The battery box on an amphibious robot needs a watertight lid that members can open to change cells. Zero is the middle of the box's rim, at its top face.

- Rim: 54.4 × 39.4 mm outside, with a foam gasket in a rebate just inside its edge; the lid must press it flat, down to the rim.
- Threads: four M2.5 at (±30, ±11).
- Cell holder: 45 × 30 mm, 152 g, rising 16.6 mm above the rim. It must stay down if the robot capsizes.
- Above the holder: a snap connector 5.5 mm high, a round fuse 10 × 3 mm, and wires slack enough to lift the lid aside.
- One round 4 mm lead leaves through the aft side. It must be sealed there, and a tug must not reach the wires.

One is needed a year.

The holder stands out of the box so that fingers can grip it, so the lid becomes a deep cap. Inside it is 26.6 mm high, which leaves 10 mm over the holder for snap, fuse and looped wires. The sides are 1.2 mm thick, thinning to 0.87 mm at their upright corners, and the roof 2 mm.

A flat 2 mm flange copies the rim's outline and presses the gasket. The screws pass through lugs outside the gasket, so their holes need no seals.

Two posts hang from the roof at opposite corners and end 0.5 mm above the holder. Upside down they carry its 1.5 N, and they leave the middle free for the wires.

The lead enters through a cup, 8 mm across and 6 mm deep, on the aft side. Potting resin in the cup seals the sheath and takes its pull. Sintered nylon forms cup, posts and cap in one piece; paint inside and out makes it watertight.

Alkaline cells can give off hydrogen, above all when one is run flat or put in backwards. Without a vent it would gather under the roof, and a spark at the snap could then burst the box. So a 2 mm hole leads out through the middle of the forward side, 24 mm above the rim; the snap's top, at 22.1 mm, stays below it. A 7 mm self-adhesive, water-repellent vent membrane covers the hole outside. It is rated IP67, since a capsize puts it under water, and goes on after the paint, which must leave the hole open.

The model, in CadQuery:

```python
"""Battery lid. A deep cap; two posts under its roof keep the holder down, and leave room for the snap, the fuse and their slack wires."""

import cadquery as cq

SIDES = (-1, 1)  # port, starboard
HOLE = 4.9
PLAY = 0.2
WALL = 1.6
WELL_D, WELL_DEPTH, WELL_WALL, WELL_HOLE = 8, 6, 1.2, 4.3  # a lead is potted where it enters a unit
WELL_LENGTH = WELL_DEPTH + WELL_WALL
SEAL_WIDTH = 3
SEAL_LIP = 1
SEAL_LEDGE = 1.2
RIM_WIDTH = SEAL_LIP + PLAY + SEAL_WIDTH
LID_THICK = 2
HOLDER = (45, 30, 57)
HOLDER_PLAY = 0.5
WIRE_ROOM = 10
BOX_HEIGHT, BOX_SCREW_Y = 42, 11  # the box parts well below the holder's top, which fingers then grip
BOX_BOSS_D = 7.5
BOX_SCREW_HOLE = 2.9
BOX_SCREW_OUT = 2.8
BOX_LEAD_X, BOX_LEAD_Z = 12, 65
VENT_D, VENT_Z = 2, 24  # lets the cells' hydrogen out, through a membrane stuck on outside


def slab(size, height, corner):
    """A box with round upright corners."""
    return cq.Workplane("XY").rect(*size).extrude(height).edges("|Z").fillet(corner)


def grown(size, by):
    return [length + 2 * by for length in size]


def potting_well(body, mouth):
    """A cup round a lead's hole; the resin in it seals the lead and takes its pull."""
    plane = cq.Workplane("XZ", origin=mouth)
    return (
        body.union(plane.circle(WELL_D / 2 + WELL_WALL).extrude(-WELL_LENGTH))
        .cut(plane.circle(WELL_D / 2).extrude(-WELL_DEPTH))
        .cut(plane.circle(WELL_HOLE / 2).extrude(-WELL_LENGTH))
    )


BOX_ROOM = grown(HOLDER[:2], HOLDER_PLAY)
BOX_FLANGE = grown(BOX_ROOM, RIM_WIDTH)
BOX_SEAL_CORNER = SEAL_WIDTH + 1
HOLDER_TOP = WALL + HOLDER[2]
BOX_ROOF = HOLDER_TOP + WIRE_ROOM
BOX_SCREW_X = BOX_FLANGE[0] / 2 + BOX_SCREW_OUT
BOX_SCREWS = [(a * BOX_SCREW_X, b * BOX_SCREW_Y) for a in SIDES for b in SIDES]
BOX_WELL = (BOX_LEAD_X, -BOX_ROOM[1] / 2 - WELL_LENGTH, BOX_LEAD_Z - BOX_HEIGHT)  # on the lid

roof = BOX_ROOF - BOX_HEIGHT
lugs = (
    cq.Workplane("XY")
    .pushPoints([(0, s * BOX_SCREW_Y) for s in SIDES])
    .slot2D(2 * BOX_SCREW_X + BOX_BOSS_D, BOX_BOSS_D)
    .extrude(LID_THICK)
)
screw_holes = cq.Workplane("XY").pushPoints(BOX_SCREWS).circle(BOX_SCREW_HOLE / 2).extrude(LID_THICK)
room = cq.Workplane("XY").rect(*BOX_ROOM).extrude(roof)
vent = cq.Workplane("XZ", origin=(0, 0, VENT_Z)).circle(VENT_D / 2).extrude(-BOX_FLANGE[1] / 2)
posts = (
    cq.Workplane("XY", origin=(0, 0, roof))
    .pushPoints([(s * 19, s * 11) for s in SIDES])
    .circle(HOLE / 2)
    .extrude(-(WIRE_ROOM - HOLDER_PLAY))
)

lid = (
    slab(BOX_FLANGE, LID_THICK, BOX_SEAL_CORNER + SEAL_LIP)
    .union(slab(grown(BOX_ROOM, SEAL_LEDGE), roof + LID_THICK, 2))
    .union(lugs)
    .cut(screw_holes)
    .cut(room)
)
result = potting_well(lid, BOX_WELL).cut(vent).union(posts)
```
